Under a drone's left wing hangs a boom that carries two lift rotors and half the tail. This part joins the boom to the wing spar. Positions are aft and up from the spar's axis, and outboard from the boom's.

- Spar: 25 mm tube, running through. A torque tube of 30 mm bore comes from inboard and ends 5.5 outboard.
- Boom: 30 mm tube, its axis 42 down. M5 bolts pass into it 45 ahead and 115 aft.
- The wing's inner skin is 15.5 up at the front bolt, 17.2 at the spar and 3.4 at the rear bolt. The bolt heads must stay inside the wing's outline.
- Motor plugs, 20 x 8 mm on edge, pass between wing and boom, from 23 to 85 aft and from 7 inboard to 5.5 outboard.
- A 7 mm bundle of leads crosses along the span, 61.5 aft and 3 up.
- Worst load: 29 N m about the spar, with 192 N at the rear bolt.
- The wing around it is plastic and moves with heat.
- 24 a year.

The moment must reach the torque tube without passing through plastic, and the part has to be stiff in little height. It is milled from 7075 plate, and anodised so that the adhesives hold.

A web 2.5 mm thick fills the wing's depth from bolt to bolt. It stands 5.5 mm outboard of the boom's axis, which leaves the way for the motor plugs free. In bending it is weakest at the leads' hole, where the rear bolt's 192 N acts 53.5 mm away. That is 10 N m on what the hole leaves of a 28 mm depth, or about 55 MPa.

At each bolt a post 11 x 10 mm runs down and is cut to the tube's curve, so the bolt clamps metal on metal. The hub is 13 mm long and 29.8 mm across, with a 25.2 mm bore. This leaves 0.1 mm a side for epoxy to both tubes. The upper edge follows the skin at 0.3 mm, room for an elastic bond that lets the plastic grow. A 10 mm hole takes a grommet for the leads.

The model, in build123d:

```python
"""Left boom rib. It stands on the boom tube with two hollow feet, and its hub takes the spar and the torque tube.

x runs outboard from the boom's axis (in the wing's rows, from the aircraft's middle), y aft from the aircraft's nose, z up from the floor.
The spar's axis lies at y 575, z 319.
"""

import math
from bisect import bisect
from collections import namedtuple
from build123d import *

ELASTIC = 0.5
WING = [(30, 405, 772, 0.85, 3.1), (55, 407, 773, 0.95, 3), (75, 419, 773, 0.99, 2.6), (95, 437, 770, 1, 1.65), (125, 446, 768, 1, 1.13),
        (165, 450, 768, 1, 1.02), (215, 454, 768, 1, 1), (440, 472, 768, 1, 1), (700, 497, 768, 1, 1), (950, 535, 770, 1, 1), (1150, 586, 775, 1, 1),
        (1280, 649, 781, 1, 1), (1330, 694, 784, 1, 1), (1348, 728, 785, 1, 1), (1355, 760, 785, 1, 1)]
WING_Z, WING_THICK, WING_CAMBER, WING_RISE, EDGE = 305, 0.12, 0.03, 0.03, 1.2  # trailing edge's height; shares of the chord; trailing edge's thickness
WING_WALL = 0.9
BOOM_X = 440
BOOM_Z = 277
Foil = namedtuple("Foil", "le te z rise camber up down")


def between(rows, at):
    """The row at `at`, on curves that pass through the given rows and never overshoot them."""
    k = min(max(bisect([r[0] for r in rows], at) - 1, 0), len(rows) - 2)
    step = rows[k + 1][0] - rows[k][0]
    t = (at - rows[k][0]) / step

    def slope(j, i):
        sides = [((rows[n + 1][i] - rows[n][i]) / (rows[n + 1][0] - rows[n][0]), rows[n + 1][0] - rows[n][0]) for n in (j - 1, j) if 0 <= n < len(rows) - 1]
        (p, a), (q, b) = sides[0], sides[-1]
        return 3 * (a + b) / ((a + 2 * b) / p + (2 * a + b) / q) if p * q > 0 else 0

    return [(1 + 2 * t) * (1 - t) ** 2 * rows[k][i] + t * t * (3 - 2 * t) * rows[k + 1][i] + step * t * (1 - t) * ((1 - t) * slope(k, i) - t * slope(k + 1, i))
            for i in range(1, len(rows[0]))]


def stations(start, end, count, crowd=1.0):
    """Places from start to end; crowd over 1 sets them closer near the start."""
    return [start + (end - start) * (k / (count - 1)) ** crowd for k in range(count)]


def foil_z(foil, y):
    """Underside and back of a four-digit aerofoil at y."""
    u = min(max((y - foil.le) / (foil.te - foil.le), 0), 1)
    depth = 2.969 * math.sqrt(u) - 1.26 * u - 3.516 * u ** 2 + 2.843 * u ** 3 - 1.036 * u ** 4
    mid = foil.z + foil.rise * (1 - u) + foil.camber * (1 - ((u - 0.4) / (0.4 if u < 0.4 else 0.6)) ** 2)
    return mid - foil.down * depth - EDGE / 2 * u, mid + foil.up * depth + EDGE / 2 * u


def wing_foil(x):
    le, te, up, down = between(WING, x)
    chord = te - le
    return Foil(le, te, WING_Z, WING_RISE * chord, WING_CAMBER * chord, up * WING_THICK * chord / 2, down * WING_THICK * chord / 2)


def box(x0, x1, y0, y1, z0, z1):
    return Solid.make_box(abs(x1 - x0), abs(y1 - y0), abs(z1 - z0), Plane((min(x0, x1), min(y0, y1), min(z0, z1))))


def rod(start, end, d):
    way = Vector(end) - Vector(start)
    return Solid.make_cylinder(d / 2, way.length, Plane(start, z_dir=way))


def post(x, y, z0, z1, d):
    return rod((x, y, z0), (x, y, z1), d)


SPAR_Y = 575
SPAR_Z = 319
SPAR = (25, 1)
TORQUE_TUBE, HUB_L, HUB_GAP, LEAD_IN = (32, 1), 13, 0.1, 0.5  # the tube is bonded on a hub at each end, and the spar in both hubs
HUB_D, HUB_BORE = TORQUE_TUBE[0] - 2 * TORQUE_TUBE[1] - 2 * HUB_GAP, SPAR[0] + 2 * HUB_GAP
RIB_WEB, RIB_UNDER, RIB_FILLET, RIB_POST = (5.5, 8), 302.5, 4.5, (11, 10)  # boom rib: its web from and to, outboard of the boom's axis, and its lower edge; a bolt post's width and length
CABLE_PORT = (636.5, 322, 7)
RIB_PORT = 10
BOOM_BOLTS = [(530, 331, 50), (690, 316, 35)]
BOLT_HOLE = 5.5
BOOM_TUBE = (30, 1.2)
BOOM_TUBE_Y = (480, 1000)


def along_x(x0, x1, y, z, d):
    return rod((x0, y, z), (x1, y, z), d)


def along_y(x, y0, y1, z, d):
    return rod((x, y0, z), (x, y1, z), d)


def turned(section):
    with BuildPart() as part:
        with BuildSketch(Plane.XZ):
            with BuildLine():
                for start, end in zip(section, [*section[1:], section[0]]):
                    RadiusArc(start[:2], end[:2], end[2]) if len(end) > 2 else Line(start[:2], end)
            make_face()
        revolve(axis=Axis.Z)
    return part.part


def rib_back():
    """(y, z) along the boom rib's upper edge, a bond line under the skin."""
    foil, ends = wing_foil(BOOM_X + RIB_WEB[1]), (BOOM_BOLTS[0][0] - RIB_POST[1] / 2, BOOM_BOLTS[1][0] + RIB_POST[1] / 2)
    return [(y, round(foil_z(foil, y)[1] - WING_WALL - ELASTIC, 1)) for y in stations(*ends, 11)]


RIB_FOOT_Z = BOOM_Z + 12  # the feet are cut to the boom tube from here


def rib_outline():
    """The boom rib's web and feet as (y, z)."""
    (front, _, _), (rear, _, _) = BOOM_BOLTS
    half = RIB_POST[1] / 2
    with BuildSketch() as outline:
        Polygon((front - half, RIB_FOOT_Z), (front + half, RIB_FOOT_Z), (front + half, RIB_UNDER), (rear - half, RIB_UNDER), (rear - half, RIB_FOOT_Z), (rear + half, RIB_FOOT_Z), *rib_back()[::-1], align=None)
        fillet(outline.vertices().filter_by_position(Axis.Y, RIB_UNDER - 1, RIB_UNDER + 1), RIB_FILLET)
    return outline.sketch


def hub(start, end, d, bore=0.0):
    """(radius, z) of a hub with a lead-in on its free end."""
    back = end - math.copysign(LEAD_IN, end - start)
    return [(bore / 2, start), (d / 2, start), (d / 2, back), (d / 2 - LEAD_IN, end), (bore / 2, end)]


(inner, outer), (wide, long), (port_y, port_z, _) = RIB_WEB, RIB_POST, CABLE_PORT
boss = Pos(0, SPAR_Y, SPAR_Z) * Rot(Y=90) * turned(hub(inner, inner - HUB_L, HUB_D))
web = Plane.YZ.offset(inner) * rib_outline()
with BuildPart() as part:
    extrude(web, amount=outer - inner, dir=(1, 0, 0))
    add([boss, *[box(inner - wide, inner, y - long / 2, y + long / 2, RIB_FOOT_Z, seat) for y, seat, _ in BOOM_BOLTS]])
    add([along_x(-20, 20, SPAR_Y, SPAR_Z, HUB_BORE), along_x(-20, 20, port_y, port_z, RIB_PORT), along_y(0, *BOOM_TUBE_Y, BOOM_Z, BOOM_TUBE[0])], mode=Mode.SUBTRACT)
    add([post(0, y, BOOM_Z, seat + 1, BOLT_HOLE) for y, seat, _ in BOOM_BOLTS], mode=Mode.SUBTRACT)

result = part.part
```
